- The link between shoulder and elbow of a 210 kg robot; 400 a year.
- Datum: the shoulder axis, y, with z up the link. The elbow axis is parallel, at z = 1,075 mm.
- Shoulder drive: output face at y = 95, 300 mm across, twelve M16 threads on a 240 mm circle.
- Elbow drive: output face at y = 195, 240 mm across, ten M16 threads on a 190 mm circle.
- Both drives bolt on from the low-y side. Peak torques are 17.5 and 13.6 kN m.
- A balancer's eye, 45 mm wide and 84 mm across, pulls with 27 kN on a 40 mm pin at x = -220, y = 165.
- End stops push with 120 kN at 260 mm from the shoulder axis, 30 degrees forward of z at y = -6, and with 85 kN at 180 mm from the elbow axis, straight below it at y = 138.
- A cable bundle 30 mm thick runs up the outer side.
- Dusty air, coolant splashes.

Two drives, a balancer and two stops all act on this link, so I cast it in one piece, hollow, in ductile iron that stands a stop's blow. The box has 10 mm walls and is about 262 by 174 mm at its waist. The worst moment comes from a blow on the shoulder's stop: 120 kN at 0.26 m, or 31 kN m. Even with the drive braking at its full 17.5 kN m as well, that gives at most some 85 MPa there, well under ductile iron's yield of 250 MPa or more, so the wide section serves stiffness.

Each hub has a 26 mm plate for the M16 screws and a 7 mm deep recess that centres the drive. Both recesses face the same way, so they are milled in one set-up and the axes come out parallel.

Behind the shoulder a slotted ear holds the balancer's pin on both sides of the eye. The shoulder's stop lug runs on inside as a wall across the arm. Two low ribs keep the cables between them. Walls draft 1.5 degrees from one parting plane, and two holes of about 44 and 48 mm hold the core. Left open, they would let coolant splash in and stand over 100 mm deep below the lower one, with no way out. So I close each with a plug of NBR rubber, 10 mm thick and about 2 mm wider than its hole. It is pressed in with sealant, flush with the rim so that it clears the elbow. The model shows the casting alone, without the plugs.

The model, in CadQuery:

```python
"""Lower arm."""

import math
import cadquery as cq

PX, PY, NY, PZ = (1, 0, 0), (0, 1, 0), (0, -1, 0), (0, 0, 1)
PITCH = {3: 0.5, 4: 0.7, 5: 0.8, 6: 1, 8: 1.25, 10: 1.5, 12: 1.75, 16: 2, 20: 2.5, 24: 3}  # ISO 261 coarse
CLEARANCE = {3: 3.4, 4: 4.5, 5: 5.5, 6: 6.6, 8: 9, 10: 11, 12: 13.5, 16: 17.5, 20: 24}  # ISO 273
HEAD = {3: 5.5, 4: 7, 5: 8.5, 6: 10, 8: 13, 10: 16, 12: 18, 16: 24, 20: 30}  # ISO 4762
STOCK, DRAFT = 3, 1.5  # on castings
SPIGOT_PLAY = 0.12
LEAD_IN = 0.5


class Reducer:
    """A two-stage cycloidal reducer. The case's flange begins at nose behind its output face."""

    def __init__(self, case, carrier, nose, flange, carrier_screws):
        self.case = case
        self.carrier = carrier
        self.nose = nose
        self.flange = flange
        self.carrier_screws = carrier_screws  # thread, radius, count


LOWER_ARM = 1075
REDUCER_2 = Reducer(353, 300, 62, 28, (16, 120, 12))
REDUCER_3 = Reducer(284, 240, 57, 26, (16, 95, 10))
BALANCER_Y = 165
CASE_2 = 5
SHOULDER_R = 205
CARRIER_2 = CASE_2 + REDUCER_2.flange + REDUCER_2.nose
PIN_D = 40
PIN_CIRCLE = 30
STOP_RADIUS = 260
STOP_LUG = 30
LUG_HALF = 35
ARM_PARTING, ARM_WALL, ARM_EDGE = 198, 10, 22
ARM_ROWS = [(40, -192, 194, 54, 232), (200, -142, 200, 58, 282), (360, -96, 202, 100, 316), (520, -70, 200, 142, 328),
            (680, -72, 190, 156, 330), (840, -100, 174, 158, 322), (1000, -146, 152, 160, 298)]  # z, back, front, inner side, outer side
ARM_INNER, HUB_OUTER, HEAD_INNER, HEAD_OUTER, ELBOW_R = 48, 240, 156, 304, 172
HUB_PLATE, CRANK, SLOT, EAR_OUTER = 26, 220, 52, 228
EYE_WIDTH, THRUST_THICK, EYE_FLOAT = 45, 1.5, 0.2
CASE_3 = 112
MARK_3 = (-math.cos(math.radians(22.5)), 0, -math.sin(math.radians(22.5)))
CARRIER_3 = CASE_3 + REDUCER_3.flange + REDUCER_3.nose
CORE_HOLES, CORE_HOLE_D = [(85, 335), (62, 790)], 44  # x, z; a rubber plug closes each, flush with its rim
ROD_PIN_AT = (-CRANK, EAR_OUTER, 0)
ARM_CLIPS = [(90, 336, 400), (75, 340, 800)]
ARM_STOP = (166, 192), (173.5, 186.5)  # radii, angles
ARM_RIBS = [(-18, -6), (138, 150)]  # x: the harness lies between them
EYE_R = 42


def polar(radius, angle):
    """x and z at an angle from +z toward +x."""
    return radius * math.sin(math.radians(angle)), radius * math.cos(math.radians(angle))


def rectangle(u0, u1, v0, v1):
    return [(u0, v0), (u1, v0), (u1, v1), (u0, v1)]


def outline(points, radius=0, level=0):
    sketch = cq.Sketch().polygon([*points, points[0]])
    if radius:
        sketch = sketch.vertices().fillet(radius)
    return sketch.moved(cq.Location((0, 0, level)))


def lofted(sketches):
    """A smooth solid through sketches at their levels."""
    wires = [face.outerWire() for sketch in sketches for face in sketch]
    return cq.Workplane(obj=cq.Solid.makeLoft(wires))


def slab(way, level, corners, height, radius=0, draft=0, edge=0):
    """An outline in x and z raised along way (PY or NY), with its far edge rounded."""
    points = [(x, -way[1] * z) for x, z in corners]
    body = cq.Workplane(cq.Plane((0, level, 0), PX, way)).placeSketch(outline(points, radius)).extrude(height, taper=draft)
    if edge:
        body = body.faces(">Y" if way == PY else "<Y").edges().fillet(edge)
    return body


def spun(profile, way=PY, at=(0, 0, 0), radius=0):
    """A profile of (radius, height) revolved about way."""
    side = cq.Vector(PZ if way[1] else PY)
    plane = cq.Plane(at, side, side.cross(cq.Vector(way)))
    return cq.Workplane(plane).placeSketch(outline(profile, radius)).revolve(360, (0, 0, 0), (0, 1, 0))


def rod(way, at, d, height, draft=0):
    return spun([(0, 0), (d / 2, 0), (d / 2 - height * math.tan(math.radians(draft)), height), (0, height)], way, at)


def sector(way, level, radii, angles, height):
    """Part of a ring about the y axis, with draft; the angles run from +z toward +x."""
    (inner, outer), lean = radii, height * math.tan(math.radians(DRAFT))
    ring = spun([(inner, 0), (outer, 0), (outer - lean, height), (inner + lean, height)], way, (0, level, 0), 2)
    return ring.intersect(slab(way, level, [(0, 0), *[polar(2 * outer, a) for a in angles]], height, draft=DRAFT))


def at_stop(body):
    return body.translate((0, 0, STOP_RADIUS)).rotate((0, 0, 0), (0, 1, 0), STOP_LUG)


def section(level, low, high, y0, y1, radius):
    """A link's section from low to high and y0 to y1, with round edges and draft to both sides of the parting."""
    a, b = (abs(y - ARM_PARTING) * math.tan(math.radians(DRAFT)) for y in (y0, y1))
    corners = [(low, ARM_PARTING), (low + a, y0), (high - a, y0), (high, ARM_PARTING), (high - b, y1), (low + b, y1)]
    return outline(corners).vertices("not(<X or >X)").fillet(radius).moved(cq.Location((0, 0, level)))


def fit(way, at, d, height):
    """A round bore to H7, with a lead-in at its mouth: at is the middle of its floor."""
    r = d / 2
    return spun([(0, 0), (r, 0), (r, height - LEAD_IN), (r + LEAD_IN, height), (0, height)], way, at)


def tapped(at, d, depth):
    """A tapped hole in a face that looks along +y."""
    r, core, end = d / 2, (d - PITCH[d]) / 2, depth + 2 * PITCH[d]
    return spun([(0, 0), (r, 0), (r, -depth), (core, -depth), (core, -end), (0, -end - core * math.tan(math.radians(20)))], PY, at)


def zero_mark(way, at):
    """Each axis has one on both of its links. A two-pin gauge enters them at zero, where the encoder is mastered"""
    r, core, depth = 3, 2.9, 8
    return spun([(0, 1), (r, 1), (r, -depth), (core, -depth), (core, -depth - 1),
                 (0, -depth - 1 - core * math.tan(math.radians(31)))], way, at)


def barrel(radius, y0, y1, parting, edge):
    slope = math.tan(math.radians(DRAFT))
    inner, outer = radius - (parting - y0) * slope, radius - (y1 - parting) * slope
    return [(0, y0), (inner - 4, y0), (inner, y0 + 4), (radius, parting), (outer, y1 - edge), (outer - edge, y1), (0, y1)]


def arm_rib(back, front):
    """It follows the arm's outer side, and runs out into it at both ends."""
    rows = [(z, outer + rise) for (z, *_, outer), rise in zip(ARM_ROWS[1:6], (-4, 14, 14, 14, -4))]
    return lofted([outline([(front + 2, y - 30), (front - 1, y), (back + 1, y), (back - 2, y - 30)], 3, z) for z, y in rows])


def lower_arm_outside():
    ear = [(-CRANK - 52, -38), (-CRANK - 52, 38), (-90, 190), (-90, -165)]
    lug = slab(NY, 84, rectangle(-LUG_HALF, LUG_HALF, -28, 28), 128, 10, 1, 6)
    lug_root = (
        lofted([outline(rectangle(-60, 60, -26, 26), 10), outline(rectangle(-32, 32, -24, 24), 8, 44)])
        .rotate((0, 0, 0), (1, 0, 0), 90)
        .translate((0, 84, 0))
    )
    body = (
        lofted([section(*row, ARM_EDGE) for row in ARM_ROWS])
        .union(spun(barrel(SHOULDER_R + 3, ARM_INNER, HUB_OUTER, ARM_PARTING, 14)))
        .union(spun(barrel(ELBOW_R + 2, HEAD_INNER, HEAD_OUTER, ARM_PARTING, 14), PY, (0, 0, LOWER_ARM)))
        .union(slab(PY, ARM_PARTING, ear, EAR_OUTER + STOCK - ARM_PARTING, 45, DRAFT))
        .union(slab(NY, ARM_PARTING, ear, 103, 45, DRAFT, 8))
        .union(at_stop(lug))
        .union(at_stop(lug_root))
        .union(sector(NY, 170, *ARM_STOP, 45).translate((0, 0, LOWER_ARM)))
    )
    for rib in ARM_RIBS:
        body = body.union(arm_rib(*rib))
    # where the gate is cut off
    body = body.union(cq.Workplane(origin=(0, ARM_PARTING, 10 - SHOULDER_R)).rect(44, 28).extrude(-13))
    for x, y, z in ARM_CLIPS:
        body = body.union(rod(PY, (x, y - 24, z), 56, 24, 25))
    for x, z in CORE_HOLES:
        inner = next(a[3] + (b[3] - a[3]) * (z - a[0]) / (b[0] - a[0]) for a, b in zip(ARM_ROWS, ARM_ROWS[1:]) if z < b[0])
        # the upper rim is lower, to clear the elbow
        body = body.union(rod(NY, (x, inner + 18, z), CORE_HOLE_D + 28, 25 if inner < HEAD_INNER else 22, 12))
    return body


def lower_arm_room():
    w = ARM_WALL
    # the stop lug runs on as a wall across the arm
    wall = cq.Workplane("YZ", origin=(-58, 0, 0)).polyline([(50, 24), (320, 6), (320, -6), (50, -24)]).close().extrude(170)
    room = (
        lofted([section(z, back + w + 1, front - w, inner + w, outer - w, ARM_EDGE - w)
                for z, back, front, inner, outer in ARM_ROWS])
        .cut(rod(PY, (8, 0, 0), 400, 400))
        .cut(rod(PY, (0, 0, LOWER_ARM), 332, 400))
        .cut(cq.Workplane(origin=(0, 200, 0)).rect(600, 400).extrude(135))
    )
    for at in ARM_CLIPS:
        room = room.cut(rod(NY, at, 30, 30))
    room = room.cut(at_stop(wall))
    room = room.cut(sector(PY, 160, (150, 196), (165, 195), 36).translate((0, 0, LOWER_ARM)))
    for x, z in CORE_HOLES:
        room = room.union(rod(NY, (x, ARM_PARTING, z), CORE_HOLE_D + 6, 180, DRAFT))
    return room


def lower_arm_pockets():
    """The recesses of both hubs."""
    pockets = rod(NY, (18, 330, 0), 344, 190, DRAFT)
    for z, unit, face, outer in ((0, REDUCER_2, CARRIER_2, 143), (LOWER_ARM, REDUCER_3, CARRIER_3, 118)):
        nose, spigot, plate = unit.case / 2 + 4, unit.carrier / 2 - STOCK, face + HUB_PLATE + STOCK
        pockets = pockets.union(spun([
            (0, face - 50), (nose + 2, face - 50), (nose, face - 7), (spigot + 0.2, face - 7), (spigot, face - STOCK),
            (outer - 45, face - STOCK), (outer - 50, face + 2), (0, face + 2)], PY, (0, 0, z)))
        pockets = pockets.union(spun([
            (0, plate - 8), (outer - 50, plate - 8), (outer - 42, plate), (outer - 6, plate), (outer, plate + 6),
            (outer + 6, 330), (0, 330)], PY, (0, 0, z)))
    return pockets


def eye_slot():
    slot = slab(PY, BALANCER_Y - SLOT / 2, [(-330, -230), (-135, -230), (-135, 60), (-200, 160), (-330, 160)], SLOT)
    slot = slot.cut(rod(PY, (0, 0, 0), 2 * (CRANK - EYE_R - 10), 300))
    for s in (-1, 1):
        slot = slot.cut(rod((0, s, 0), (-CRANK, BALANCER_Y - s * SLOT / 2, 0), 65, STOCK + 1))
    return slot


arm = lower_arm_outside()
for hollow in (lower_arm_room(), lower_arm_pockets(), eye_slot()):
    arm = arm.cut(hollow)

# the seats of both carriers, and their screws
for z, unit, face in ((0, REDUCER_2, CARRIER_2), (LOWER_ARM, REDUCER_3, CARRIER_3)):
    thread, radius, count = unit.carrier_screws
    arm = arm.cut(fit(NY, (0, face, z), unit.carrier + SPIGOT_PLAY, 7))
    arm = arm.cut(
        cq.Workplane("ZX", origin=(0, face, z))
        .polarArray(radius, 180 / count, 360, count)
        .circle(CLEARANCE[thread] / 2)
        .extrude(HUB_PLATE + STOCK)
    )
    arm = arm.cut(
        cq.Workplane("ZX", origin=(0, face + HUB_PLATE, z))
        .polarArray(radius, 180 / count, 360, count)
        .circle(HEAD[thread] / 2 + 1)
        .extrude(STOCK + 1)
    )

# the rod's pin
arm = arm.cut(rod(PY, ROD_PIN_AT, 104, 16))
arm = arm.cut(fit(PY, (-CRANK, 112, 0), PIN_D, EAR_OUTER - 112))
for angle in (60, 180, 300):
    x, z = polar(PIN_CIRCLE, angle)
    arm = arm.cut(tapped((x - CRANK, EAR_OUTER, z), 6, 14))

for at in ARM_CLIPS:
    arm = arm.cut(tapped(at, 6, 12))

# for the rod eye's thrust washers
half = EYE_WIDTH / 2 + THRUST_THICK + EYE_FLOAT
for y in (-half, half - STOCK - 1):
    arm = arm.cut(rod(PY, (-CRANK, BALANCER_Y + y, 0), 67, STOCK + 1))

arm = arm.cut(zero_mark(PX, (SHOULDER_R, 83, 0)))
arm = arm.cut(zero_mark(MARK_3, cq.Vector(0, 179, LOWER_ARM) + cq.Vector(MARK_3) * (ELBOW_R + 1.5)))

result = arm
```
